Two horizontal rails carry the gantry of a claw crane under its ceiling, and this piece holds one rail end. Use the ceiling's underside and the rail's end face as datums. The rail is a 10 mm rod, tapped M5, with its axis 48 mm below the ceiling. The ceiling has two 5.5 mm holes in line above the rail, 14 and 30 mm inward from the end face. At two of the four rail ends a switch cam is also fixed, standing on the plane of the end face: it is tapped M4, lies 77.7 mm below the ceiling, and seen from outside is 2.8 mm left of the rail's axis at one end and 2.8 mm right at the other. Allow 100 N down at the rail's end and 25 N along the rail. Output is 800 a year.

One shape should serve all four ends, so that only a single part is cut and stocked. It is an angle of 3 mm DC01 steel, 24 mm wide, laser cut, bent once, tumbled and zinc plated.

The 42 mm foot lies over the rail and takes two M5 screws through the ceiling. The leg hangs 90 mm down against the rail's end, with a 5.5 mm hole for its screw. Below that, a slot of 10.1 x 4.5 mm takes the M4 screw of the switch cam at 2.8 mm to either side.

The downward load bends the foot at its nearest screw: 100 x 15.5 = 1,550 N mm. With the hole taken out, the section modulus is 18.5 x 3² / 6 = 27.8 mm³, so the stress is 56 MPa. The force along the rail, when it pulls inward, adds 25 x 46.5 / 27.8 = 42 MPa there. DC01 takes the 98 MPa.

The part in OpenSCAD (millimetres):

```openscad
// Rail hanger. The ceiling's underside is z = 0; the rail's end face lies at y = 3, and the rail runs toward +y.

$fn = 96;
eps = 0.01;

THICK = 3;
CLEAR = [[2, 2.4], [3, 3.4], [4, 4.5], [5, 5.5], [6, 6.6], [8, 9]];  // clearance holes
SWITCH_T = 6.4;  // case thickness
CEILING_Z = 1820;
RAIL_X = 352;
RAIL_Z = 1772;
HANGER_W = 24;
HANGER_H = 90;
HANGER_FOOT = 42;
HANGER_BOLTS = [17, 33];
WHEEL_W = 10;
WHEEL_HUB = 6.7;
BUSH_FLANGE = [14, 2];
END_PLAY = 0.3;
WHEEL_GAP = BUSH_FLANGE[1] + END_PLAY;
TRACK_OUT = WHEEL_GAP + WHEEL_HUB + WHEEL_W / 2;  // from a plate's outer face to the rod that its wheels ride on
ROLLER_PRESSED = 14.35;
DOG_D = 12;
SPACER_L = 8;
ROLLER_OUT = SPACER_L + SWITCH_T / 2;
END_X = RAIL_X - TRACK_OUT;  // outer face of the end plates
BRIDGE_SWITCH_Z = -50;
DOG_X = -END_X - ROLLER_OUT;
DOG_Z = BRIDGE_SWITCH_Z + ROLLER_PRESSED + DOG_D / 2;

// Points on an arc about c, from angle a to angle b.
function arc(c, r, a, b, n = 24) =
    [for (i = [0:n]) let (t = a + (b - a) * i / n) c + r * [cos(t), sin(t)]];

// Section (y, z) of the folded sheet. Inside radius: one thickness.
module folded() {
    bend = [2 * THICK, -2 * THICK];
    polygon(concat(
        [[HANGER_FOOT, 0]],
        arc(bend, 2 * THICK, 90, 180),
        [[0, -HANGER_H], [THICK, -HANGER_H]],
        arc(bend, THICK, 180, 90),
        [[HANGER_FOOT, -THICK]]
    ));
}

// Hole through the upright plate.
module plate_hole(d, x, z) {
    translate([x, THICK + eps, z])
        rotate([90, 0, 0])
            cylinder(d = d, h = THICK + 2 * eps);
}

difference() {
    rotate([90, 0, 90])
        linear_extrude(HANGER_W, center = true)
            folded();

    for (y = HANGER_BOLTS)
        translate([0, y, -THICK - eps])
            cylinder(d = lookup(5, CLEAR), h = THICK + 2 * eps);

    plate_hole(lookup(5, CLEAR), 0, RAIL_Z - CEILING_Z);

    // for a switch dog, either way round
    hull()
        for (side = [-1, 1])
            plate_hole(lookup(4, CLEAR), side * (RAIL_X + DOG_X), RAIL_Z + DOG_Z - CEILING_Z);
}
```
